A robot's wrist is rocked by a crank through one rod that pushes and pulls with up to 1,550 N. It joins two parallel 5 mm pins, 123.5 mm apart, by pressed-in lined bushes 7 mm outside and 4 mm long; the bush on the wrist's pin sits 4.3 mm lower along the pins than the one on the crank's. At one end of the stroke the rod lies across the crank's hub, which fills the space below the upper level as far as 36 mm from the crank's pin, and the slot through which it leaves the forearm is 6.4 mm wide along the pins' direction; 500 rods are needed a year.

I start from the bushes: 4 mm long, so the rod is a 4 mm flat bar, and it passes the 6.4 mm slot with room to spare. Laser-cut 42CrMo4 is joggled while soft, then hardened and tempered. The eyes are ground last, at their 123.5 mm distance, because hardening moves them.

The joggle takes up the 4.3 mm between the levels at a shallow 12 degrees. It starts 38 mm from the crank's pin, just past the hub that the rod crosses.

The bar is 8 mm wide, which gives 1,550 / 32 = 48 MPa in plain pull. At the joggle the force runs up to 2.3 mm off the bar's middle and adds about 165 MPa of bending, which is why I want hardened steel. As a strut it buckles only near 5,800 N. The eyes are 10.6 mm across round holes of 7 H7, 7.000 to 7.015 mm; what is left beside a hole carries 108 MPa. A lined bush of this size is made 7.025 to 7.055 mm outside, so it already grips in such a hole; in a tighter one of 6.98 mm its bore can close to 4.97 mm and bind on the 5 mm pin. Even in 7 H7 a bore can close to 4.99 mm, so I ask the designers of the crank and the wrist to have their pins ground to 5 f7, 4.978 to 4.990 mm, where the bushes run.

CAD program (FreeCAD, mm):

```python
"""Push rod. From the crank pin to the wrist's eye, with a shallow joggle between their levels."""

import math
import FreeCAD as App
import Part
from FreeCAD import Vector

J6_Y = 17.5
J6_PLATE = 2.5
EYE_BUSH = (5, 7, 4)
CRANK_ARM = 2.5
ROD, ROD_LENGTH, ROD_HALF, ROD_JOG, JOG_ANGLE, JOG_R, EYE_R = 4, 123.5, 4, 38, 12, 8, 5.3
EYE_BLEND = 3
EYE_Y = 18.8


def outline(*corners):
    """A face in (x, z) through corners (u, v) or (u, v, radius)."""
    points = [Vector(c[0], 0, c[1]) for c in corners]
    edges, ends = [], []
    for before, p, after, corner in zip(points[-1:] + points, points, points[1:] + points[:1], corners):
        if len(corner) == 2:
            ends.append((p, p))
            continue
        r = corner[2]
        a, b = (before - p).normalize(), (after - p).normalize()
        half = a.getAngle(b) / 2
        reach = r / math.tan(half)
        first, last = p + a * reach, p + b * reach
        middle = p + (a + b).normalize() * (r / math.sin(half) - r)
        edges.append(Part.Arc(first, middle, last).toShape())
        ends.append((first, last))
    for here, following in zip(ends, ends[1:] + ends[:1]):
        edges.append(Part.LineSegment(here[1], following[0]).toShape())
    return Part.Face(Part.Wire(Part.sortEdges(edges)[0]))


def eye(x, way):
    """The edges round the eye at x, blended into the rod that leaves it along way (1 or -1)."""
    v = ROD_HALF + EYE_BLEND
    u = math.sqrt((EYE_R + EYE_BLEND) ** 2 - v ** 2)
    centre = Vector(u, v, 0)
    touch = centre * (EYE_R / (EYE_R + EYE_BLEND))
    foot = Vector(u, ROD_HALF, 0)
    middle = centre + (touch + foot - centre * 2).normalize() * EYE_BLEND

    def at(p, side):
        return Vector(x + way * p.x, side * p.y, 0)

    return [
        Part.Arc(at(foot, 1), at(middle, 1), at(touch, 1)).toShape(),
        Part.Arc(at(touch, 1), Vector(x - way * EYE_R, 0, 0), at(touch, -1)).toShape(),
        Part.Arc(at(touch, -1), at(middle, -1), at(foot, -1)).toShape(),
    ], at(foot, 1), at(foot, -1)


CRANK_Z = J6_PLATE + 0.5
ROD_Z = CRANK_Z + CRANK_ARM + 0.1  # the rod's underside at the crank's pin; heights count from the face of the drive that turns the crank
EYE_Z = EYE_Y - J6_Y

start, end = -EYE_R - 1, ROD_LENGTH + EYE_R + 1
low, lag = ROD_JOG + (ROD_Z - EYE_Z) / math.tan(math.radians(JOG_ANGLE)), ROD * math.tan(math.radians(JOG_ANGLE / 2))
side = outline((start, ROD_Z), (ROD_JOG, ROD_Z, JOG_R), (low, EYE_Z, JOG_R + ROD), (end, EYE_Z),
               (end, EYE_Z + ROD), (low + lag, EYE_Z + ROD, JOG_R), (ROD_JOG + lag, ROD_Z + ROD, JOG_R + ROD), (start, ROD_Z + ROD))
rod = side.translated(Vector(0, -20, 0)).extrude(Vector(0, 40, 0))

crank_eye, crank_left, crank_right = eye(0, 1)
wrist_eye, wrist_left, wrist_right = eye(ROD_LENGTH, -1)
flanks = [Part.LineSegment(crank_left, wrist_left).toShape(), Part.LineSegment(crank_right, wrist_right).toShape()]
plan = Part.Face(Part.Wire(Part.sortEdges(crank_eye + wrist_eye + flanks)[0]))
rod = rod.common(plan.translated(Vector(0, 0, EYE_Z - 1)).extrude(Vector(0, 0, ROD_Z + ROD + 1 - (EYE_Z - 1))))

for x in (0, ROD_LENGTH):
    rod = rod.cut(Part.makeCylinder(EYE_BUSH[1] / 2, 12.5, Vector(x, 0, ROD_Z + ROD - 12)))  # ground to H7: the bushes are made oversize for it

result = rod
Part.show(result)
```
